One side of a camera's tilting ball is carried by this arm, which also holds the tilt motor. Take the tilt axis as origin. The arm takes a 10 × 19 × 5 mm bearing there, and bolts to the flat side of a turntable with M3 screws at (±18.5, -77) and 3 mm dowels at (±18.5, -82.5). A NEMA 11 motor (22 mm pilot, M2.5 holes 23 mm apart, 2 mm of usable thread) drives through a belt at 67.55 mm centres that must be tensioned. Between the ball's side and the belt pulley there are 4.6 mm, though the ball has a 26 mm hole round the axis, 3.4 mm deep; the turntable's side stands 0.6 mm outside the ball's, and a shell limits the width to 45.4 mm. The ball weighs 0.35 kg, or 14 N in a knock. Twelve a year.

A 5 mm bearing doesn't fit in a 4.6 mm gap, so the arm is a 3 mm plate with a 24 mm boss that reaches into the ball's hole. The seat is 18.98 mm for a light press and 5 mm deep, with a 1 mm lip behind the outer ring.

Milled 6061 plate is stiff enough. A knock puts 14 N on the axis; at the motor's pilot hole only 22 mm of width remains, and 13.7 × 67.55 / 33.3 is 28 MPa, a tenth of yield. The plate is also thin enough to give: 0.1 mm of error in the span between the ball's bearings loads them with less than 5 N, so neither bearing has to float.

The pilot and screw holes are slots, 1.2 mm longer than wide, along the belt's line; sliding the motor sets the tension. With 5 mm screws, 3 mm of plate leaves just the 2 mm that the motor takes. Close dowel holes, 3.02 mm, line the bearing up.

The part in build123d (millimetres):

```python
"""Drive arm."""

from build123d import *

ON_FLOOR = (Align.CENTER, Align.CENTER, Align.MIN)


def both_sides(*points):
    """Each point and its mirror image across the x axis."""
    return [(x, side * y) for x, y in points for side in ((-1, 1) if y else (1,))]


def four(x, y):
    return both_sides((-x, y), (x, y))


CLEAR = {2: 2.4, 2.5: 2.9, 3: 3.4, 5: 5.5}  # clearance holes, ISO 273
DOWEL_D = 3
DOWEL_SLIP = DOWEL_D + 0.02
LEAD_IN = 0.3
AXES_Z = 261  # the tilt axis's height over the unit's underside
SHEET_T = 10
SHELF_Z = 122
CAMERA_Z = SHELF_Z + SHEET_T
CHASSIS_T = 2
BASE_Z = CAMERA_Z + CHASSIS_T
MOTOR_HOLES = four(11.5, 11.5)
MOTOR_PILOT = 22
POST_L = 32.5
DECK_Z = BASE_Z + POST_L
PAN_BEARING, TILT_BEARING = (17, 26, 5), (10, 19, 5)  # 6803 and 6800: bore, outside, width
BEARING_W = PAN_BEARING[2]
RECESS = 1
RING_L = 5
UPPER_BEARING_Z = DECK_Z + RECESS - BEARING_W
LOWER_BEARING_Z = UPPER_BEARING_Z - RING_L - BEARING_W
SPINDLE_END = 4.5
SPINDLE_SEAT_L = 2 * BEARING_W + RING_L + SPINDLE_END
SPINDLE_Z = LOWER_BEARING_Z - SPINDLE_END
SPINDLE_NECK = 3
SPINDLE_FLANGE_T = 5
TABLE_Z = SPINDLE_Z + SPINDLE_SEAT_L + SPINDLE_NECK + SPINDLE_FLANGE_T
ARM_SCREW_Y = 18.5
ARM_DOWEL_Z = 3
ARM_SCREW_Z = 8.5
TABLE_DROP = AXES_Z - TABLE_Z
ARM_T, ARM_R, ARM_BOSS_D, ARM_BOSS_H, TILT_LIP_D, ARM_CORNER = 3, 22.2, 24, 3, 16.5, 1
TILT_SEAT = TILT_BEARING[1] - 0.02  # N7
BELT_CENTRES, TENSION = 67.55, 1.2  # the motor slides by TENSION
ARM_SCREWS, ARM_DOWELS = [[(side * ARM_SCREW_Y, z - TABLE_DROP) for side in (-1, 1)] for z in (ARM_SCREW_Z, ARM_DOWEL_Z)]


def arm_outline():
    with BuildSketch() as outline:
        Circle(ARM_R)
        Rectangle(2 * ARM_R, TABLE_DROP, align=(Align.CENTER, Align.MAX))
        fillet(outline.vertices().group_by(Axis.Y)[0], ARM_CORNER)
    return outline.sketch


def arm_blank():
    with BuildPart() as arm:
        extrude(arm_outline(), ARM_T)
        Cylinder(ARM_BOSS_D / 2, ARM_T + ARM_BOSS_H, align=ON_FLOOR)
        with Locations((0, 0, ARM_T + ARM_BOSS_H)):
            CounterBoreHole(TILT_LIP_D / 2, TILT_SEAT / 2, BEARING_W)
        chamfer(arm.faces().sort_by(Axis.Z)[-1].inner_wires()[0].edges(), LEAD_IN)
        for places, d in ((ARM_SCREWS, CLEAR[3]), (ARM_DOWELS, DOWEL_SLIP)):
            with Locations(*places):
                Hole(d / 2)
    return arm.part


with BuildPart() as arm:
    add(arm_blank())
    with BuildSketch():  # slots that tension the belt
        with Locations((0, -BELT_CENTRES)):
            SlotCenterToCenter(TENSION, MOTOR_PILOT + 0.2, rotation=90)
            with Locations(*MOTOR_HOLES):
                SlotCenterToCenter(TENSION, CLEAR[2.5], rotation=90)
    extrude(amount=ARM_T, mode=Mode.SUBTRACT)

result = arm.part
```
